The drive of a slim robot gripper needs a wall at each end; 50 grippers a year. Datum: the housing's middle plane (y = 0) and its underside (z = 0); y runs to the right, seen from outside at either end.

1. Room: 57 mm wide, from z = 2.5 to the deck at 49.
2. Each carries a 695 bearing (5 x 13 x 4) for a lead screw at y = 0, z = 22.3, with up to 120 N outward when one jaw alone presses on something fixed.
3. One end carries a 22 mm motor at y = -17.3, z = 13.7: pilot 8 mm, two M2 on a 17 mm circle. An 88 mm toothed belt beyond the wall joins it to the screw and needs tensioning.
4. The other end carries a board tray, with M3 threads at y = 0 and 16, z = 5.8, and lets the connectors' leads through.
5. Each joins floor, deck and an end cap, which has screws at y = ±25.3, z = 6 and 45.5.

Both ends could have their own wall, but one part with all the holes halves the set-ups, so I mill a single 8 mm plate from 6061. It fills the housing's section with 0.05 mm to spare at each side.

The bearing sits in a 4 mm deep seat from the inner face. An 11 mm hole behind it leaves a shoulder, which takes the screw's outward thrust. The motor's pilot and its two screws sit in slots that run along the line to the lead screw, with 1 mm of travel. Only 0.7 mm of it can be used: 0.5 mm inward to slip the belt on, and 0.2 mm outward to tension it, where the motor meets the housing's side. An 88 mm belt just fits with the motor in the middle of its slots, so the 0.2 mm takes up 0.4 mm of belt; one that is still slack there must be exchanged. Around these screws the plate is thinned to 3 mm, so that short M2 screws reach.

Two windows of 13 x 10 mm pass the leads. M3 threads in the bottom and top edges join floor and deck, and four more through the plate take the cap.

CAD program (FreeCAD, mm):

```python
"""Bulkhead. Carries a screw bearing; at one end also the motor, in slots that tension the belt, and at the other the board's tray."""

import math
import FreeCAD as App
import Part
from FreeCAD import Vector

PITCH = {1.6: 0.35, 2: 0.4, 2.5: 0.45, 3: 0.5, 4: 0.7, 8: 1.0, 10: 0.75, 12: 1.0}  # M8, M10 and M12 are fine threads
CLEAR = {1.6: 1.8, 2: 2.2, 3: 3.4, 4: 4.5, 5: 5.5, 6: 6.6}
BEARINGS = {708: (8, 22, 7), 695: (5, 13, 4)}
SEAT_PLAY = 0.01
BOX_L = 168
BOX_W = 62
DECK_Z = 52
CAP_T = 12.5
DECK_T = 3
BOX_WALL = 2.5
BULKHEAD_T = 8
HOUSING_END = BOX_L / 2 - CAP_T
BAY_END, BAY_SIDE, DECK_UNDER = HOUSING_END - BULKHEAD_T, BOX_W / 2 - BOX_WALL, DECK_Z - DECK_T
SCREW_Z = 22.3
MOTOR_AT = (-17.3, 13.7)
MOTOR_PCD = 17
MOTOR_PILOT = 8
BELT_TAKE_UP = 1
CAP_SCREWS = [(y, z) for y in (-25.3, 25.3) for z in (6, 45.5)]
BULKHEAD_SCREW_X, DECK_SCREW_Y, FLOOR_SCREW_Y = BAY_END + 3.5, 13, 6
TRAY_Z = (3, 5.8, 8.3)
TRAY_SCREWS = (0, 16)
BELT_ANGLE = math.degrees(math.atan2(SCREW_Z - MOTOR_AT[1], -MOTOR_AT[0]))
X = Vector(1, 0, 0)
Z = Vector(0, 0, 1)
BOTH = (1, -1)


def panel(u0, u1, v0, v1, r):
    """A plate as thick as the bulkhead, from u0 to u1 in y and from v0 to v1 in z, its corners rounded."""
    box = Part.makeBox(BULKHEAD_T, u1 - u0, v1 - v0, Vector(BAY_END, u0, v0))
    corners = [e for e in box.Edges if abs(e.Vertexes[0].X - e.Vertexes[-1].X) > BULKHEAD_T / 2]
    return box.makeFillet(r, corners)


def slot(x, at, d, depth):
    """A slot along the belt, d wide, from x on."""
    a, r = BELT_TAKE_UP / 2, d / 2
    edges = [
        Part.LineSegment(Vector(0, -a, -r), Vector(0, a, -r)),
        Part.Arc(Vector(0, a, -r), Vector(0, a + r, 0), Vector(0, a, r)),
        Part.LineSegment(Vector(0, a, r), Vector(0, -a, r)),
        Part.Arc(Vector(0, -a, r), Vector(0, -a - r, 0), Vector(0, -a, -r)),
    ]
    solid = Part.Face(Part.Wire([e.toShape() for e in edges])).extrude(X * depth)
    solid.rotate(Vector(0, 0, 0), X, BELT_ANGLE)
    solid.translate(Vector(x, at[0], at[1]))
    return solid


def polar(r, angle):
    return r * math.cos(math.radians(angle)), r * math.sin(math.radians(angle))


def drilled(points, way, d, depth):
    return [Part.makeCylinder(d / 2, depth, Vector(*p), way) for p in points]


def core_depth(size, depth):
    return depth + 2.5 * PITCH[size]


def tapped(points, way, size, depth):
    """A blind thread, and the tap drill's hole beyond it."""
    return drilled(points, way, size, depth) + drilled(points, way, size - PITCH[size], core_depth(size, depth))


def seat_d(number):
    return BEARINGS[number][1] + SEAT_PLAY


def bearing_seat(point, way, number):
    return drilled([point], way, seat_d(number), BEARINGS[number][2])


def motor_screws():
    return [(MOTOR_AT[0] + u, MOTOR_AT[1] + v) for u, v in (polar(MOTOR_PCD / 2, BELT_ANGLE + side * 90) for side in BOTH)]


bulkhead = panel(0.05 - BAY_SIDE, BAY_SIDE - 0.05, BOX_WALL, DECK_UNDER, 0.8)

cuts = [slot(BAY_END, MOTOR_AT, MOTOR_PILOT + 0.2, BULKHEAD_T)]
cuts += [slot(BAY_END, at, CLEAR[2], BULKHEAD_T) for at in motor_screws()]
cuts += [panel(side * 15 - 6.5, side * 15 + 6.5, 32, 42, 3.2) for side in BOTH]
cuts += [slot(BAY_END + 3, at, 4.2, BULKHEAD_T - 3) for at in motor_screws()]
cuts += bearing_seat((BAY_END, 0, SCREW_Z), X, 695)
cuts += drilled([(BAY_END, 0, SCREW_Z)], X, 11, BULKHEAD_T)
cuts += drilled([(BAY_END, y, z) for y, z in CAP_SCREWS], X, 3, BULKHEAD_T)
cuts += drilled([(BAY_END, y, TRAY_Z[1]) for y in TRAY_SCREWS], X, CLEAR[3], BULKHEAD_T)
cuts += tapped([(BULKHEAD_SCREW_X, side * FLOOR_SCREW_Y, BOX_WALL) for side in BOTH], Z, 3, 6.4)
cuts += drilled([(BULKHEAD_SCREW_X, side * DECK_SCREW_Y, DECK_UNDER) for side in BOTH], -Z, 3, 7)
for tool in cuts:
    bulkhead = bulkhead.cut(tool)

result = bulkhead.removeSplitter()
Part.show(result)
```
